This hood houses the main brush of a floor sweeper, 80 mm across and 355 mm long, and is the backbone of a hinged unit of about 4 kg. Sizes are from the brush's axis, which runs 40 mm above the floor. End plates stand 386 mm apart, with four fixing points each: 37 mm ahead and behind at +34, and 43.5 mm ahead and behind at −11. The right plate takes M4 screws. The left comes off by hand: M4 above, 4 mm pins below. A carrying bracket meets the front face, 50 mm ahead, with M5 screws at +6 and +25, 86 mm left and right. Rubber flaps need M4 at −11, in the middle and 160 mm to each side, front and rear. Air leaves at the top, at +50, through a collector with a 150 × 36 mm mouth and M4 screws 172 mm apart. 3,000 a year.

The section is the same from end to end, so the hood is sawn from a 6063 extrusion 386 mm long. Bent sheet would need added brackets at each end to hold the plates; here four round ports in the profile do it.

The walls are 5 mm and the roof 4 mm, which gives the M5 and M4 threads metal without nuts. The lower ports stand in as thick beads behind the flaps' screws, for nearly 11 mm of thread. They also come closest to the brush, about 0.5 mm from its bristles, where the plain walls leave 5 mm.

The right end has four tapped ports. The left has two, and two reamed for dowels, so the plate finds its place again by itself. The rear lip reaches 7 mm lower than the front one, which leaves dirt the taller way in. A milled 150 × 36 mm slot in the roof lets the air out.

The part in FreeCAD (millimetres):

```python
"""Roller hood."""

import math
import FreeCAD as App
import Part
from FreeCAD import Vector

SIDES = (-1, 1)  # left, right
both = lambda *spots: [(x, s * y) for x, y in spots for s in SIDES]
THROAT_L = 150
THROAT_W = 36
THROAT_PITCH = 172
ROLLER_Z = 40
HOOD_HALF = 50
HOOD_Y = 193
HOOD_TOP = 90
UPPER_PORTS, LOWER_PORTS = [(-37, 34), (37, 34)], [(-43.5, -11), (43.5, -11)]  # from the roller's axis
HOOD_PORTS = UPPER_PORTS + LOWER_PORTS
DOWEL_D = 4
YOKE_SCREWS = both((46, 86), (65, 86))
FLAP_Z = 29
FLAP_SCREWS_Y = (-160, 0, 160)
DOWN = Vector(0, 0, -1)
AFT = Vector(1, 0, 0)


def rod(at, way, d, length):
    """A pin from at along way."""
    return Part.makeCylinder(d / 2, length, at, way)


def outline(points, y):
    """A face through (x, z, corner radius) at y."""
    corners = [Vector(x, y, z) for x, z, r in points]
    arcs = []
    for i, p in enumerate(corners):
        r = points[i][2]
        a = (corners[i - 1] - p).normalize()
        b = (corners[(i + 1) % len(corners)] - p).normalize()
        half = a.getAngle(b) / 2
        run = r / math.tan(half)
        middle = p + (a + b).normalize() * (r / math.sin(half) - r)
        arcs.append((p + a * run, middle, p + b * run))
    edges = []
    for i, (start, middle, end) in enumerate(arcs):
        edges.append(Part.Arc(start, middle, end).toShape())
        edges.append(Part.LineSegment(end, arcs[(i + 1) % len(arcs)][0]).toShape())
    return Part.Face(Part.Wire(edges))


def slot(length, width, z):
    """A round-ended outline along y."""
    r, y = width / 2, (length - width) / 2
    return Part.Face(Part.Wire([
        Part.LineSegment(Vector(r, -y, z), Vector(r, y, z)).toShape(),
        Part.Arc(Vector(r, y, z), Vector(0, y + r, z), Vector(-r, y, z)).toShape(),
        Part.LineSegment(Vector(-r, y, z), Vector(-r, -y, z)).toShape(),
        Part.Arc(Vector(-r, -y, z), Vector(0, -y - r, z), Vector(r, -y, z)).toShape(),
    ]))


def hole(at, way, d, t):
    """A through hole that starts at a point and runs along way."""
    return rod(at - way * 0.5, way, d, t + 1)


def pair(pitch, x=0, y=0):
    return [(x, y + s * pitch / 2) for s in SIDES]


HOOD_WALL, HOOD_TOP_T, PORT_D, PORT_TAP, PORT_DRILL, DOWEL_DRILL = 5, 4, 8.8, 12, 15, 13


def hood_section():
    w, top, front, rear = HOOD_HALF, HOOD_TOP - ROLLER_Z, 23 - ROLLER_Z, 16 - ROLLER_Z
    outside = [(-w, front, 1), (-w, 33, 4), (-33, top, 4), (33, top, 4), (w, 33, 4), (w, rear, 1)]
    inside = [(w - HOOD_WALL, rear, 1), (w - HOOD_WALL, top - 22, 4), (28, top - HOOD_TOP_T, 4), (-28, top - HOOD_TOP_T, 4), (HOOD_WALL - w, top - 22, 4), (HOOD_WALL - w, front, 1)]
    return outline(outside + inside, -HOOD_Y)


def port_bead(x, z):
    """The round bead of a screw port, its seam turned into the wall."""
    bead = Part.makeCylinder(PORT_D / 2, 2 * HOOD_Y)
    turn = App.Rotation(Vector(math.copysign(1, x), 0, 0), Vector(0, 0, 0), Vector(0, 1, 0), "ZXY")
    bead.Placement = App.Placement(Vector(x, -HOOD_Y, z), turn)
    return bead


def hood_taps():
    """Place, way in, thread and depth; the flaps' screws go into the beads of the lower ports."""
    flaps = [(Vector(s * HOOD_HALF, y, FLAP_Z - ROLLER_Z), Vector(-s, 0, 0), 4, HOOD_HALF - LOWER_PORTS[1][0] + PORT_D / 2) for s in SIDES for y in FLAP_SCREWS_Y]
    yoke = [(Vector(-HOOD_HALF, y, z - ROLLER_Z), AFT, 5, HOOD_WALL) for z, y in YOKE_SCREWS]
    return flaps + yoke + [(Vector(x, y, HOOD_TOP - ROLLER_Z), DOWN, 4, HOOD_TOP_T) for x, y in pair(THROAT_PITCH)]


TAPPED_PORTS = [(Vector(x, s * HOOD_Y, z), Vector(0, -s, 0)) for s, ports in ((-1, UPPER_PORTS), (1, HOOD_PORTS)) for x, z in ports]
DOWEL_PORTS = [(Vector(x, -HOOD_Y, z), Vector(0, 1, 0)) for x, z in LOWER_PORTS]

hood = hood_section().extrude(Vector(0, 2 * HOOD_Y, 0))
hood = hood.fuse([port_bead(x, z) for x, z in HOOD_PORTS]).removeSplitter()  # screw ports
hood = hood.cut(slot(THROAT_L, THROAT_W, HOOD_TOP - ROLLER_Z).extrude(DOWN * HOOD_TOP_T))
hood = hood.cut([hole(at, way, d, t) for at, way, d, t in hood_taps()])
for d, depth in ((4, PORT_TAP), (3.3, PORT_DRILL)):
    hood = hood.cut([rod(at, way, d, depth) for at, way in TAPPED_PORTS])
r = DOWEL_D / 2
for at, way in DOWEL_PORTS:
    hood = hood.cut(rod(at, way, 2 * r, DOWEL_DRILL - 1.6))  # reamed
    hood = hood.cut(rod(at, way, 2 * (r - 0.1), DOWEL_DRILL - 1.1))
    hood = hood.cut(Part.makeCone(r - 0.1, 0, 1.1, at + way * (DOWEL_DRILL - 1.1), way))

result = hood.removeSplitter()
Part.show(result)
```
